A turbopump's aluminium base has three equal port seats, of which one takes the backing line; the other two must be closed against vacuum, and customers may swap them round. Each seat is a Ø28 recess, 3 deep in a flat side of the base, and from the recess's floor inward come a Ø26 counterbore 1.15 deep for an O-ring of 22.5 × 1.5, then an M22 × 1.5 thread down to 13. A cooling block may be screwed over the same flat, so nothing may stand proud of it. The air presses with 1 bar, and the pumps need 3,000 of these a year.

The closure must lie flush, so it has a round head exactly as thick as the recess is deep, 3 mm, and no hexagon. Two Ø3 holes, 14.5 apart and 2.5 deep, take a pin spanner instead. They end in solid metal, so they open no leak path.

The Ø27.6 head bottoms on the recess's floor and squeezes the O-ring by 1.5 − 1.15 = 0.35, or 23%, however hard the plug is tightened. Under the head, 1 mm of plain Ø22 shank backs the ring from inside, where the outer air pushes it. A 3 mm wide relief follows, then the thread, to 10.5 below the head.

Air loads the plug with only 0.1 N/mm² × π / 4 × 26² = 53 N, so strength decides nothing. 6061-T6 is easy to turn, and it expands with the aluminium base. Head, shank and thread are turned, and the pin holes are drilled.

CAD program (build123d, mm):

```python
"""Blanking plug."""

from build123d import *

PORT_THREAD = (22, 1.5)
SEAL_LAND = 1
PORT_D = 28
PORT_SINK = 3
STUB_L = 10.5
PIN_D = 3
PIN_DEPTH = 2.5
PLUG_PINS = 14.5
PORT_STUB = [(PORT_THREAD[0], -STUB_L, -1), (PORT_THREAD[0], 0), (PORT_D - 0.4, 0)]
PLUG_OUT = [*PORT_STUB, (PORT_D - 0.4, PORT_SINK, -0.5)]
PORT_RELIEF = (PORT_THREAD[0] - 2.2, PORT_THREAD[0], -SEAL_LAND - 3, 3)
DOWN = (Align.CENTER, Align.CENTER, Align.MAX)


def turned(outside, inside=None, mode=Mode.ADD):
    """Revolves an outline; without an inside it is solid."""
    if inside is None:
        inside = [(0, outside[0][1]), (0, outside[-1][1])]
    outline = outside + inside[::-1]
    with BuildSketch() as half:
        Polygon(*[(d / 2, z) for d, z, *_ in outline], align=None)
        for d, z, size in (point for point in outline if len(point) == 3):
            corner = half.vertices().sort_by_distance((d / 2, z, 0))[0]
            fillet(corner, size) if size > 0 else chamfer(corner, -size)
    revolve(Plane.XZ * half.sketch, Axis.Z, mode=mode)


def ring(d1, d2, z, height, mode=Mode.ADD):
    small, large = sorted((d1, d2))
    turned([(large, z), (large, z + height)], [(small, z), (small, z + height)], mode)


def groove(sizes):
    ring(*sizes, mode=Mode.SUBTRACT)


def bore(d, depth):
    Cylinder(d / 2, depth, align=DOWN, mode=Mode.SUBTRACT)


with BuildPart() as part:
    turned(PLUG_OUT)
    groove(PORT_RELIEF)
    with Locations((0, 0, PORT_SINK)), PolarLocations(PLUG_PINS / 2, 2):
        bore(PIN_D, PIN_DEPTH)

result = part.part
```
